A camera mast on a patrol robot ends at the bottom in this part, which spreads its load into the vehicle. The mast is an aluminium tube, 100 mm across with a 3 mm wall, standing upright on the part's top face. Below lies a flat 8 mm plate with six M8 threads on a 160 mm circle and a 60 mm cable hole, all centred on the mast. The screws are driven from above, alongside the tube. Someone may shove the camera head with 200 N, 0.69 m up, from any side. It sits under a cover but may get damp, and 60 are made a year.

The shove gives 200 x 0.69 = 138 N m. On six screws the worst one pulls 4 x 138 / (6 x 0.16) = 575 N, 30 mm out from the tube's wall. Each screw has a 52 mm share of the tube's circumference, so 8 mm plate bends with about 31 MPa. That is comfortable for 6061 beside a weld, and the mast stays stiff.

The part is a plain disc, laser-cut and coated together with the welded mast. At 186 mm across, it leaves 8.5 mm of metal outside the 9 mm screw holes. Between the 13 mm screw heads and the tube remain 23.5 mm for the weld bead and the key.

The middle is open to 80 mm. That is wider than the cable hole below, so cables meet no edge here, and it still leaves a 7 mm ledge inside the tube's wall.

The part in FreeCAD (millimetres):

```python
"""Mast foot."""

import math
import FreeCAD as App
import Part
from FreeCAD import Vector


def sin(degrees):
    return math.sin(math.radians(degrees))


def cos(degrees):
    return math.cos(math.radians(degrees))


def polar(radius, degrees):
    return radius * cos(degrees), radius * sin(degrees)


def spread(diameter, count, first=0):
    return [polar(diameter / 2, first + k * 360 / count) for k in range(count)]


CLEAR = {3: 3.4, 4: 4.5, 5: 5.5, 6: 6.6, 8: 9, 10: 10.2}  # clearance hole for each screw size; this part takes M8
THICK_PLATE = 8
MAST_D = 100
MAST_FOOT_D = 186
MAST_PCD = 160


def holes(diameter, points):
    """Round holes through the plate."""
    return [Part.makeCylinder(diameter / 2, THICK_PLATE + 2, Vector(x, y, -1)) for x, y in points]


foot = Part.makeCylinder(MAST_FOOT_D / 2, THICK_PLATE)
foot = foot.cut(holes(MAST_D - 20, [(0, 0)]))
foot = foot.cut(holes(CLEAR[8], spread(MAST_PCD, 6)))

result = foot
Part.show(result)
```
